Floor cables run to a robot in an open-topped steel duct that turns a right-angled corner. Each leg has its own cover; this one is for the shorter leg. Needed: 1,000 a year.

- Duct: 100 mm wide outside, top edges 50 mm above the floor.
- Length: 565 mm from the crossing of the two legs' centre lines to the open end, where cables leave.
- At the corner the other leg's cover is 106 mm wide and has a 45° joint; its side closes the outside of the corner.
- Fitters lift the cover by hand, without tools, each time the robot moves.
- It must not slide off sideways when a cable is tugged.
- Inside a safety fence: no foot load, but damp floors.

A cover that opens without tools can simply rest on the duct, so I make it a shallow channel turned upside down. Its sides hang over the duct and keep it from sliding off.

The sheet is 1.5 mm S235, which is stiff enough with folded edges where nobody steps. The channel is 106 mm wide outside and 103 inside, which leaves 1.5 mm at each side of the duct. That lets it drop on easily even if a fold is slightly off. The sides are 12 mm high and overlap the duct by 10.5 mm.

At the corner the flat is cut at 45° to meet the other cover. The outer side stops short there, so the neighbour's side can close the corner without overlapping. Laser cutting gives that end shape in the flat, and two folds finish it. Zinc plating protects it from the damp floor.

The part in FreeCAD (millimetres):

```python
"""Front duct lid, drawn upside down: the top of its flat lies on z = 0 and its sides point up.

x runs from the crossing of the two legs' centre lines to the open end.
"""

import FreeCAD as App
import Part
from FreeCAD import Vector

DUCT_W = 100
DUCT_WALL = 1.5
DUCT_LIP = 12
DUCT_FRONT = 565
DUCT_LID_W = DUCT_W + 4 * DUCT_WALL


def duct_plan(length, w, reach):
    """Trunking along x, mitred at the origin between its bends, out to that reach on either side."""
    flat = w / 2 - 2 * DUCT_WALL
    points = [(length, -reach), (-flat, -reach), (-flat, -flat), (flat, flat), (w / 2, flat), (w / 2, reach), (length, reach)]
    return Part.Face(Part.makePolygon([Vector(u, v, 0) for u, v in points + points[:1]]))


def rounded_bar(length, w, r, low, top, bend):
    """A bar along x with both of its lower long edges rounded, overrunning the plan at each end."""
    bar = Part.makeBox(length + 2 * w, 2 * r, top - low, Vector(-w, -r, low))
    edges = [e for e in bar.Edges if abs(e.CenterOfMass.z - low) < 1e-6 and abs(e.CenterOfMass.y) > r / 2]
    return bar.makeFillet(bend, edges)


def channel(length, w, h):
    outer = rounded_bar(length, w, w / 2, 0, h, 2 * DUCT_WALL)
    inner = rounded_bar(length, w, w / 2 - DUCT_WALL, DUCT_WALL, h + 1, DUCT_WALL)
    plan = duct_plan(length, w, w)
    plan.translate(Vector(0, 0, -1))
    trunking = outer.cut(inner).common(plan.extrude(Vector(0, 0, h + 2)))
    return trunking.removeSplitter()


result = channel(DUCT_FRONT, DUCT_LID_W, DUCT_LIP)
Part.show(result)
```
